- Drives the number wheels of a small mechanical counter, five times as fast as the setting sleeve beside it.
- Datum: shaft axis, z = 0 at the floor of the counter's bay.
- Sleeve gear: 35 teeth, module 0.4, profile shift −0.5, axis 8.4 away, z 26.9 to 28.8. It can lift 1.8 and must stay in mesh.
- Lower plate, z 0 to 1.4: hole 1.4. Upper plate, z 23.9 to 25.3: hole 2.0. Ceiling at z 31.0.
- First number wheel, z 1.45 to 6.7, turns with the shaft: bore 2.0 with two flats 1.45 apart. It reads 0 twice a turn, each time with the flats square to the line between shaft and sleeve axes; at one 0 a tooth of the sleeve gear points at the shaft, at the other a gap.
- Three more wheels above it, up to z 22.6, turn freely: bore 2.0.
- The wheels are set to their reading first; the shaft then enters from above.
- Only friction loads. No oil; steam at 121 °C.
- 40,000 yearly.

Five to one against 35 teeth needs 7 teeth, and module 0.4 then gives the 8.4 mm centre distance. A profile shift of +0.5 thickens the roots of so small a gear and balances the sleeve's −0.5.

The gear runs from z 25.3 to 30.8. The lifted sleeve gear ends at z 30.6, so the mesh holds in both positions. The gear's lower face also rests on the upper plate and carries the shaft.

Entry from above sets the rest of the shape. Everything below the gear fits through a 2.0 bore: a 1.9 shaft, two flats 1.4 apart for the first wheel, and a 1.3 pivot with a pointed lead at the foot.

PEEK runs dry and keeps its size through steam. Shaft and gear are injection moulded as one, so there is no joint to slip. Two slides form the shaft and the cavity forms the gear. The gate sits in a dimple on the top end, where its stub touches nothing.

CAD program (CadQuery, mm):

```python
"""Counter shaft, drawn with the floor of the counter's bay at z = 52.6."""

import math
import cadquery as cq

GATE_SINK = 0.5
BAY_Z = 52.6
BAY_TOP = 78
MODULE = 0.4
SHAFT_GEAR = (7, 0.5, 1.88, 0.98)
ARBOR_D, ARBOR_FLATS, PIVOT_D, ARBOR_TOP = 1.9, 1.4, 1.3, 83.4
PLATE_T, COUNTER_H = 1.4, BAY_TOP - 0.1 - BAY_Z
DIGIT_PITCH = 5.3
COUNTER_Z = BAY_Z + PLATE_T + 0.05


def polar(r, angle):
    return r * math.cos(math.radians(angle)), r * math.sin(math.radians(angle))


def gear(count, shift, tip, root, z, height, first=0):
    """A gear from z up, with a tooth at the angle first; the flanks are arcs through the involute."""
    pitch = MODULE * count / 2
    base = pitch * math.cos(math.radians(20))
    involute = lambda r: math.degrees(math.sqrt((r / base) ** 2 - 1) - math.acos(base / r))
    half = lambda r: (82 + 42 * shift) / count + involute(pitch) - involute(r)
    start, middle, end = [polar(r, half(r)) for r in (base, (2 * base + tip) / 3, tip)]
    inner = polar(root - 0.2, half(base))
    tooth = (
        cq.Workplane("XY", origin=(0, 0, z))
        .moveTo(*inner)
        .lineTo(*start)
        .threePointArc(middle, end)
        .lineTo(end[0], -end[1])
        .threePointArc((middle[0], -middle[1]), (start[0], -start[1]))
        .lineTo(inner[0], -inner[1])
        .close()
        .extrude(height)
    )
    body = cq.Workplane("XY", origin=(0, 0, z)).circle(root).extrude(height)
    for k in range(count):
        body = body.union(tooth.rotate((0, 0, 0), (0, 0, 1), first + 360 * k / count))
    return body


r, pivot, foot, plate = ARBOR_D / 2, PIVOT_D / 2, BAY_Z + 0.2, BAY_Z + COUNTER_H
shaft = (
    cq.Workplane("XZ")
    .polyline([
        (0, foot),
        (pivot - 0.2, foot),
        (pivot, foot + 0.3),
        (pivot, COUNTER_Z + 0.2),
        (r, COUNTER_Z + 0.8),
        (r, plate),
        (0, plate),
    ])
    .close()
    .revolve(360, (0, 0, 0), (0, 1, 0))
)
flats = (  # flats for the first number wheel
    cq.Workplane("XY", origin=(0, 0, COUNTER_Z))
    .pushPoints([(0, side * (ARBOR_FLATS + 1) / 2) for side in (-1, 1)])
    .rect(3, 1)
    .extrude(DIGIT_PITCH + 0.2)
)
sink = cq.Workplane("XY", origin=(0, 0, ARBOR_TOP)).circle(0.55).extrude(-GATE_SINK)  # for the gate

result = shaft.cut(flats).union(gear(*SHAFT_GEAR, plate, ARBOR_TOP - plate, 270)).cut(sink)
```
